- Job: takes a servomotor's torque to a wheel deep inside a robot's gear case. The motor must come out with this part still on its shaft.
- Datum: the shoulder of the motor's shaft, distances measured away from the motor.
- Shaft: 24 mm, ending at 34 mm, with an M10 thread in its end and a key 8 mm wide that stands 3 mm above it
- Wheel: module 2, 68 teeth, from 73 to 89 mm, axis 95 mm away; 0.16 mm backlash, half of it from this part
- In the way: two more wheels on that axis, 126 mm across from 50 to 66 mm and 112 mm from 27 to 43 mm
- Load: 21 N m peak, reversing, up to 4,000 rpm, in grease
- Quantity: 1,000 a year

The centres settle the teeth: 95 mm at module 2 leaves 95 − 68 = 27. Their tips measure 58 mm, which passes the 126 mm wheel with 95 − 29 − 63 = 3 mm to spare.

The wheel lies far beyond the shaft's end, so the teeth sit on a 90 mm long sleeve. Its hub is 42 mm across. A 24 mm bore, 36 mm long, takes the shaft and then opens to 32 mm. The step between the two seats a washer, and a screw through it draws the sleeve against the shaft's shoulder. The step lies 2 mm beyond the shaft's end, so the screw clamps the sleeve and not the shaft.

The teeth are 18 mm wide, 1 mm over the wheel's on each side. Peak tooth force is 21 / 0.027 = 780 N. Hobbed and carburised 16MnCr5 gives hard flanks for reversing load over a tough core, and the bore is ground afterwards so that the teeth run true.

CAD program (FreeCAD, mm):

```python
"""J4 pinion. The shoulder of the motor's shaft lies at z = 1137; distances away from the motor run from there toward lower z."""

import math
import FreeCAD as App
import Part
from FreeCAD import Vector

MOTOR_BACKLASH = 0.04  # a tooth is thinned by this many modules at the motors' spur pairs, whose centres are set by two pilots
MOTOR_SHAFT = 24
MOTOR_KEY = (8, 3)  # DIN 6885: width, height above the shaft
MOTOR_SHOULDER = 6
MOTOR_FACE = 1143
WHEEL_TEETH, WHEEL_CENTRES, WHEEL_W = 68, 95, 16
PINION_TEETH = WHEEL_CENTRES - WHEEL_TEETH
WHEEL_AT = 1048
PINION_SEAT = 1101
MODULE = 2
EDGE = 0.5


def polar(radius, angle, z=0):
    return Vector(radius * math.cos(math.radians(angle)), radius * math.sin(math.radians(angle)), z)


def flank(module, teeth, radius, thinned):
    """Half the angle that a 20 degree involute tooth takes up at a radius."""
    pitch = module * teeth / 2
    base = pitch * math.cos(math.radians(20))
    roll = [math.tan(a) - a for a in (math.radians(20), math.acos(min(base / radius, 1)))]
    return math.degrees((math.pi / 2 - thinned) / teeth + roll[0] - roll[1])


def toothed(module, teeth, thinned, z):
    """The rim of a gear, with teeth a little over their height."""
    root, tip = module * (teeth / 2 - 1.25), module * (teeth / 2 + 1.1)
    low = max(root + 0.1, module * teeth / 2 * math.cos(math.radians(20)))
    side = [(r, flank(module, teeth, r, thinned)) for r in (root, low, (low + tip) / 2, tip)]
    rim = []
    for k in range(teeth):
        up, down, following = ([polar(r, tooth * 360 / teeth + hand * a, z) for r, a in side]
                               for tooth, hand in ((k, -1), (k, 1), (k + 1, -1)))
        rim += [Part.makeLine(up[0], up[1]), Part.Arc(up[1], up[2], up[3]).toShape(), Part.makeLine(up[3], down[3]),
                Part.Arc(down[3], down[2], down[1]).toShape(), Part.makeLine(down[1], down[0]),
                Part.makeLine(down[0], following[0])]
    return Part.Wire(rim)


start, gear_end, end = WHEEL_AT - 1, WHEEL_AT + WHEEL_W + 1, MOTOR_FACE - MOTOR_SHOULDER
tip = MODULE * (PINION_TEETH + 2) / 2
neck, relief, bore = 42 / 2, 32 / 2, MOTOR_SHAFT / 2

# The (radius, z) corners: up the outside, then down the bore
section = [
    (tip - EDGE, start), (tip, start + EDGE), (tip, gear_end - EDGE), (tip - EDGE, gear_end),
    (neck, gear_end), (neck, end - EDGE), (neck - EDGE, end),
    (bore + EDGE, end), (bore, end - EDGE), (bore, PINION_SEAT + EDGE), (bore + EDGE, PINION_SEAT),
    (relief, PINION_SEAT), (relief, start + EDGE), (relief + EDGE, start),
]
profile = Part.makePolygon([Vector(r, 0, z) for r, z in section + section[:1]])
wheel = Part.Face(profile).revolve(Vector(0, 0, 0), Vector(0, 0, 1), 360)
# Turn the seam into a tooth gap, where the keyway also removes it from the bore
wheel.rotate(Vector(0, 0, 0), Vector(0, 0, 1), 180 / PINION_TEETH)

width, height = MOTOR_KEY
reach = MOTOR_SHAFT / 2 + height + 0.3
keyway = Part.makeBox(reach, width, end - start, Vector(0, -width / 2, start))
wheel = wheel.cut(keyway)

gear_width = gear_end - start
teeth = Part.Face(toothed(MODULE, PINION_TEETH, MOTOR_BACKLASH, start)).extrude(Vector(0, 0, gear_width))
gaps = Part.makeCylinder(tip + 1, gear_width, Vector(0, 0, start)).cut(teeth)
wheel = wheel.cut(gaps)

result = wheel
Part.show(result)
```
